The gripper's reducer sits in this slice of its 64x35 mm body, between the motor housing (z 0) and the guide housing (z 24); x follows the stroke. Gears up to 25.2 mm across turn about x 0 and, on a fixed 3 mm pin, x -16, up to z 20.5. Two 8x19x6 bearings lie at x 0, z 21.5 to 33.5, partly inside the guide housing's 22 mm bore, 9.6 deep; the output wheel pushes 150 N at z 17.5, 410 N in a closing blow. M3 screws arrive from the motor at (±27.5, ±13); the guide has M3 threads at (±19, ±7.5). 2 mm dowels: (±23.5, 14.5) to the motor, (0, -15.2) to the guide. Two 4 mm switches bed 1.5 mm deep in the +x side at y ±6.4, clamped by an M2.5 screw at z 19.8 and 3 mm peg at z 15.6. 1,000 yearly.

Two gear axes 16 mm apart and a bearing seat must hold their places, so I mill the housing from 7075 bar. Spigot, bearing seat and pin hole are cut in one set-up.

The gear room is a slot 26.5 mm wide, which leaves 0.65 mm around the largest wheel and 4.25 mm of wall on each broad side. It runs on to x 26.25, past the gears, so that the guide's screws at x 19 can be reached from inside.

The floor is 3.5 mm thick and grips the pin with a press fit. The bearings need 12 mm, far more than the floor, so their seat continues through a spigot 9.4 mm long that also centres the guide housing. A 1 mm shoulder with a 16.5 mm hole stops the outer rings.

The motor-side screws enter threads 6.5 mm deep. On the +x side, two round-bottomed grooves bed the switches, with a threaded hole and a 3.2 mm peg hole between them. Anodising finishes it.

The model, in CadQuery:

```python
"""Gear housing."""

import cadquery as cq

WIDTH, THICK = 64, 35
CORNER, EDGE = 0.8, 0.3  # chamfers along the body; at seams and as lead-ins
ELECTRONICS_L, MOTOR_HOUSING_L, GEAR_HOUSING_L, GUIDE_L = 39, 22.7, 24, 29
PITCH = {2: 0.4, 2.5: 0.45, 3: 0.5, 5: 0.8, 6: 0.75, 8: 1}  # M6 and M8 are fine threads
CLEAR = {2: 2.4, 2.5: 2.9, 3: 3.4, 5: 5.5}
M3_THREAD = 6.5
DOWEL_D = 2
DOWEL_IN = 4.5
DOWEL_ROOM = 4
REAM_STOCK, REAM_RUN = 0.1, 0.6
TIE_HOLES = [(x, y) for x in (-27.5, 27.5) for y in (-13, 13)]
DOWEL_X, DOWEL_Y = 23.5, 14.5  # in the solid corners, 1.5 d from every edge
PLATE_DOWELS = [(-DOWEL_X, DOWEL_Y), (DOWEL_X, DOWEL_Y)]
FINE_M, PINION_TEETH, WHEEL_TEETH = 0.4, 19, 61
CENTRES = FINE_M * (PINION_TEETH + WHEEL_TEETH) / 2
PIN_D = 3
RUNNING = 0.03
PRESS = 0.02
END_PLAY = 0.1
BEARING_D = 19
BEARING_W = 6
GEAR_FLOOR, GEAR_ROOM_R, GEAR_ROOM_X = 3.5, 13.25, 13
SPIGOT_D, SHOULDER_D, SHOULDER_T = 22, 16.5, 1
SPIGOT_ROOM = SHOULDER_T + 2 * BEARING_W + END_PLAY - GEAR_FLOOR
SPIGOT_L = SPIGOT_ROOM - 2 * END_PLAY
FLOOR_HOLES = [(x, y) for x in (-19, 19) for y in (-7.5, 7.5)]
CLOCK_DOWEL = (0, -15.2)
JAW_Y = 6.4
HOLDER_Z = 81.5
SENSOR_D = 4
SENSOR_Y = (-JAW_Y, JAW_Y)
GROOVE_DEPTH, GROOVE_FROM = 1.5, 4  # the switches (smooth barrel, 4 x 27 to 30) lie in grooves that run on into the guide housing
PEG_AT = 4.2
PEG_HOLE_D = 3.2
PEG_HOLE_L = 2
MOTOR_HOUSING_Z = ELECTRONICS_L
GEAR_HOUSING_Z = MOTOR_HOUSING_Z + MOTOR_HOUSING_L


def turned(*points):
    """A solid of (radius, z) corners, revolved about Z."""
    return cq.Workplane("XZ").polyline(points).close().revolve(360, (0, 0, 0), (0, 1, 0))


def facing_down(tool, points):
    """Cutters for holes in the bottom face."""
    upward = tool.rotate((0, 0, 0), (1, 0, 0), 180).val()
    return cq.Workplane("XY").pushPoints(points).eachpoint(lambda loc: upward.moved(loc), True)


def seat(d, depth, lead=EDGE):
    """A reamed or bored seat with a lead-in."""
    return turned((0, 0), (d / 2 + lead, 0), (d / 2, -lead), (d / 2, -depth), (0, -depth))


def core_depth(d, thread):
    return thread + 2 * PITCH[d]


def tapped_hole(d, depth):
    """A thread from the face, with its core hole running on below. The M3 ones are blind; the M2.5 one opens into the gear room."""
    core_r, end = (d - PITCH[d]) / 2, core_depth(d, depth)
    return turned((0, 0), (d / 2, 0), (d / 2, -depth), (core_r, -depth), (core_r, -end), (0, -end))


def pin_hole(d, depth):
    """A blind reamed hole with a lead-in, its drilled hole running on below."""
    drill_r, end = (d - REAM_STOCK) / 2, depth + REAM_RUN
    return turned(
        (0, 0), (d / 2 + EDGE, 0), (d / 2, -EDGE), (d / 2, -depth), (drill_r, -depth), (drill_r, -end), (0, -end)
    )


def switch_groove(y, start):
    """The bed of a proximity switch in the body's right side, from start on toward the jaws."""
    return (
        cq.Workplane("XY")
        .circle(SENSOR_D / 2)
        .extrude(GUIDE_L)
        .union(cq.Workplane("XY").sphere(SENSOR_D / 2))
        .translate((WIDTH / 2 - GROOVE_DEPTH + SENSOR_D / 2, y, start))
    )


spigot = (
    cq.Workplane("XY", origin=(0, 0, GEAR_HOUSING_L))
    .circle((SPIGOT_D - RUNNING) / 2)
    .extrude(SPIGOT_L)
    .faces(">Z")
    .edges()
    .chamfer(EDGE)
)

gear_room = (
    cq.Workplane("XY", origin=((GEAR_ROOM_X - CENTRES) / 2, 0, 0))
    .slot2D(GEAR_ROOM_X + CENTRES + 2 * GEAR_ROOM_R, 2 * GEAR_ROOM_R)
    .extrude(GEAR_HOUSING_L - GEAR_FLOOR)
)

housing = (
    cq.Workplane("XY")
    .rect(WIDTH, THICK)
    .extrude(GEAR_HOUSING_L)
    .edges("|Z")
    .chamfer(CORNER)
    .faces("<Z or >Z")
    .edges()
    .chamfer(EDGE)
    .union(spigot)
    .cut(gear_room)
)

# shoulder, bearing seat and floor
housing = (
    housing.cut(cq.Workplane("XY").circle(SHOULDER_D / 2).extrude(GEAR_HOUSING_L))
    .cut(seat(BEARING_D, SPIGOT_L + GEAR_FLOOR - SHOULDER_T).translate((0, 0, GEAR_HOUSING_L + SPIGOT_L)))
    .cut(cq.Workplane("XY").pushPoints(FLOOR_HOLES).circle(CLEAR[3] / 2).extrude(GEAR_HOUSING_L))
    .cut(seat(PIN_D - PRESS, GEAR_FLOOR).translate((-CENTRES, 0, GEAR_HOUSING_L)))
    .cut(pin_hole(DOWEL_D, DOWEL_ROOM).translate((*CLOCK_DOWEL, GEAR_HOUSING_L)))
)

# bottom face
housing = housing.cut(facing_down(tapped_hole(3, M3_THREAD), TIE_HOLES)).cut(
    facing_down(pin_hole(DOWEL_D, DOWEL_IN), PLATE_DOWELS)
)

# right side
holder_z = HOLDER_Z - GEAR_HOUSING_Z
housing = housing.cut(
    tapped_hole(2.5, M3_THREAD).rotate((0, 0, 0), (0, 1, 0), 90).translate((WIDTH / 2, 0, holder_z))
).cut(
    cq.Workplane("YZ", origin=(WIDTH / 2, 0, holder_z - PEG_AT)).circle(PEG_HOLE_D / 2).extrude(-PEG_HOLE_L)
)
for y in SENSOR_Y:
    housing = housing.cut(switch_groove(y, GROOVE_FROM))

result = housing
```
